We need the front, top and upper rear of a lab machine's hood, in one surface that wipes clean. Heights are from the bench, depths from the front face. It joins two side panels, 197 mm apart inside, whose edge is straight up the front from 295 mm, turns 28 mm radii at the top (485 mm), and ends at depth 263. Behind the front sits a 165 × 104 mm touchscreen, centred at height 363.5, on a foam frame with a 152 × 95 mm opening. At the rear a cover reaches 435 mm, with a tongue ±82 mm wide up to 449. A circuit board, 160 mm wide with its top at 447, must come out there. M3 threads at x ±92, height 446, hold the hood; its height may be a millimetre out. A moving screw inside rises to 480 mm. Three hundred a year, no mould budget.

With no mould, the hood's spine is a strip of 1.5 mm 5052, laser cut flat and rolled at two corners to the side panels' 28 mm radii. The alloy bends and welds well. Being 197 mm wide, the strip fits between the panels for corner seams that can be dressed flush. Its ceiling at 483.5 mm clears the moving screw by 3.5.

The front ends at 299 mm, just above where the panels' straight edge begins. The screen's window is 150 × 93 mm, so it hides the foam's edge by 1 mm all round.

At the rear the strip comes down to 436 mm. A hatch ±83 mm wide and up to 450 mm lets the board out, with a 1 mm gap round the cover's tongue. The two M3 holes are upright slots, 5.4 mm long, which absorb the error in height.

CAD program (FreeCAD, mm):

```python
"""Hood wrap.

The part's origin is on the front face, midway between the side panels, 299 mm above the bench; Y runs to the rear, Z up.
Sizes and sketches use the product's coordinates: z from the bench, y from 76 mm behind the front face.
"""

import FreeCAD as App
import Part
from FreeCAD import Vector

RIGHT = Vector(1, 0, 0)
BACK = Vector(0, 1, 0)
SIDES = (-1, 1)

SHEET = 1.5
HOOD_W, HOOD_FRONT, HOOD_REAR, HOOD_TOP, HOOD_R = 200, -76, 187, 485, 28
BROW_Z = 299
INSIDE_X, INSIDE_REAR, CEILING = HOOD_W / 2 - SHEET, HOOD_REAR - SHEET, HOOD_TOP - SHEET
NAPE_Z = 436
HATCH_X = 83
HATCH_TOP = 450
NAPE_GAP = 1
HOOD_PLAY = 0.5  # between each side panel and the machine's frame inside it, for weld and coat
FRAME_X = INSIDE_X - HOOD_PLAY
WINDOW_W, WINDOW_H, WINDOW_R, SCREEN_Z = 150, 93, 3, 363.5
FACE_Y = 75
RIB_T = 12
RIB_X = FRAME_X - RIB_T / 2
PILLAR_ZS = (425, 446)
WRAP_AT = Vector(0, HOOD_FRONT, BROW_Z)
CLEARANCE = {2.5: 2.7, 3: 3.4, 4: 4.5, 5: 5.5, 6: 6.6}


def block(x0, x1, y0, y1, z0, z1, radius=0, along=RIGHT):
    """A box between the given limits, with its four edges parallel to along rounded."""
    box = Part.makeBox(x1 - x0, y1 - y0, z1 - z0, Vector(x0, y0, z0))
    if not radius:
        return box
    edges = [e for e in box.Edges
             if (e.Vertexes[1].Point - e.Vertexes[0].Point).cross(along).Length < 1e-6]
    return box.makeFillet(radius, edges)


def upright_slot(x, z, half_gap, width):
    """A slot through the rear sheet, its two end centres half_gap above and below z."""
    r = width / 2
    y, low, high = INSIDE_REAR, z - half_gap, z + half_gap
    wire = Part.Wire([
        Part.LineSegment(Vector(x + r, y, low), Vector(x + r, y, high)).toShape(),
        Part.Arc(Vector(x + r, y, high), Vector(x, y, high + r), Vector(x - r, y, high)).toShape(),
        Part.LineSegment(Vector(x - r, y, high), Vector(x - r, y, low)).toShape(),
        Part.Arc(Vector(x - r, y, low), Vector(x, y, low - r), Vector(x + r, y, low)).toShape(),
    ])
    return Part.Face(wire).extrude(BACK * SHEET)


wrap = block(-INSIDE_X, INSIDE_X, HOOD_FRONT, HOOD_REAR, 0, HOOD_TOP, HOOD_R)
wrap = wrap.cut(block(-INSIDE_X, INSIDE_X, HOOD_FRONT + SHEET, INSIDE_REAR, SHEET, CEILING, HOOD_R - SHEET))
wrap = wrap.cut(block(-INSIDE_X, INSIDE_X, HOOD_FRONT, FACE_Y, 0, BROW_Z))
wrap = wrap.cut(block(-INSIDE_X, INSIDE_X, FACE_Y, HOOD_REAR, 0, NAPE_Z))

window = block(-WINDOW_W / 2, WINDOW_W / 2, HOOD_FRONT, HOOD_FRONT + SHEET,
               SCREEN_Z - WINDOW_H / 2, SCREEN_Z + WINDOW_H / 2, WINDOW_R, BACK)
wrap = wrap.cut(window)

# the hatch frees the whole board
wrap = wrap.cut(block(-HATCH_X, HATCH_X, INSIDE_REAR, HOOD_REAR, BROW_Z, HATCH_TOP, 3, BACK))
for s in SIDES:
    wrap = wrap.cut(upright_slot(s * RIB_X, PILLAR_ZS[1], NAPE_GAP, CLEARANCE[3]))

result = wrap.removeSplitter().translated(WRAP_AT * -1)
Part.show(result)
```
